In a small servo gearbox this wheel takes the drive from a fast pinion and hands it to a slower one on its own axis.

The driving pinion has 12 teeth, module 0.3, shift +0.35, at 9 mm centres; the ratio is 4:1. The driven pinion ends in a stub of 13 teeth, module 0.4, shift +0.35, turned down to 5.7 mm diameter and 2.65 mm long, and the wheel must sit on it for good.

Taking the top of the output wheel below as zero, a fixed bush face lies at 3.35 mm and the driving pinion's teeth span -0.7 to 3.25 mm. This wheel and the output wheel float by up to 0.2 mm and must never touch.

At stall the wheel passes 0.83 N m, in either direction. It runs greased at up to 178 rpm. Plan for 50,000 a year.

At stall the teeth carry 0.83 / 0.0072 = 115 N. The room allows a face of 2.5 mm, which with a form factor near 0.36 gives about 430 MPa at the root. Brass would yield, so the wheel is 16MnCr5, case-hardened.

It has 48 teeth at module 0.3, with a shift of -0.35 to match the pinion at 9 mm. The shape is flat, so it is blanked from strip, broached in the middle and hobbed.

The hole copies the stub's 13 teeth. These carry the torque in both directions, and the press only stops the wheel from creeping off. I keep that press to 0.01 mm a side, because more could crack the hardened wheel. The 2.5 mm width leaves 0.15 mm of the stub standing out.

The model, in CadQuery:

```python
"""Third wheel. Case-hardened for 115 N at stall; the teeth of its hole carry the torque, and the press only keeps it in place.
Z = 0 is the wheel's underside, 0.6 mm above the top of the output wheel when this wheel is halfway through its float."""

import cadquery as cq
from math import acos, cos, pi, radians, sin, tan


class Gear:
    def __init__(self, module, teeth, shift, backlash=0.02, pressure_angle=20):
        self.module = module
        self.teeth = teeth
        self.shift = shift
        self.backlash = backlash
        self.pressure_angle = pressure_angle


shift = 0.35
second_wheel = Gear(0.3, 48, -shift, 0.03)
third_wheel = second_wheel
third_pinion = Gear(0.4, 13, shift)


def tip_d(gear):
    return gear.module * (gear.teeth + 2 + 2 * gear.shift)


def root_d(gear):
    return gear.module * (gear.teeth - 2.5 + 2 * gear.shift)


press = 0.02
hard_press = 0.01
third_wheel_w = 2.5
large_stub_d = 5.7


def polar(r, angle):
    return r * cos(angle), r * sin(angle)


def flank(gear, top_d, points):
    """Radius and half the tooth's angle along an involute flank, from its foot to the diameter top_d."""
    pitch_r, pressure = gear.module * gear.teeth / 2, radians(gear.pressure_angle)
    base_r = pitch_r * cos(pressure)
    thickness = gear.module * (pi / 2 + 2 * gear.shift * tan(pressure)) - gear.backlash
    involute = lambda angle: tan(angle) - angle
    foot = max(base_r, root_d(gear) / 2 + 0.35 * gear.module)
    radii = [foot + (top_d / 2 - foot) * (k / (points - 1)) ** 1.5 for k in range(points)]
    return [(r, thickness / 2 / pitch_r + involute(pressure) - involute(acos(min(base_r / r, 1)))) for r in radii]


def toothed(gear):
    """The outline of a spur gear with rounded roots and a tooth on +X."""
    side, root_r, pitch = flank(gear, tip_d(gear), 5), root_d(gear) / 2, 2 * pi / gear.teeth
    (foot_r, foot), (tip_r, tip) = side[0], side[-1]
    outline = cq.Workplane("XY").moveTo(*polar(foot_r, -foot))
    for k in range(gear.teeth):
        mid = k * pitch
        outline = (
            outline
            .spline([polar(r, mid - half) for r, half in side[1:]], includeCurrent=True)
            .threePointArc(polar(tip_r, mid), polar(tip_r, mid + tip))
            .spline([polar(r, mid + half) for r, half in side[-2::-1]], includeCurrent=True)
            .threePointArc(polar(root_r, mid + pitch / 2), polar(foot_r, mid + pitch - foot))
        )
    return outline.close()


def socket_corners(pinion, stub_d, grip=press):
    """Corners of the broached hole in a wheel, which takes the stub teeth of its pinion with a press."""
    side = flank(pinion, stub_d - 2 * grip, 3)
    tooth = [(r, -half) for r, half in side] + side[::-1]
    return [polar(r, 2 * pi * k / pinion.teeth + half) for k in range(pinion.teeth) for r, half in tooth]


gear = third_wheel
width = third_wheel_w
socket = socket_corners(third_pinion, large_stub_d, hard_press)

wheel = toothed(gear).extrude(width)
hole = cq.Workplane("XY").polyline(socket).close().extrude(width)

result = wheel.cut(hole)
```
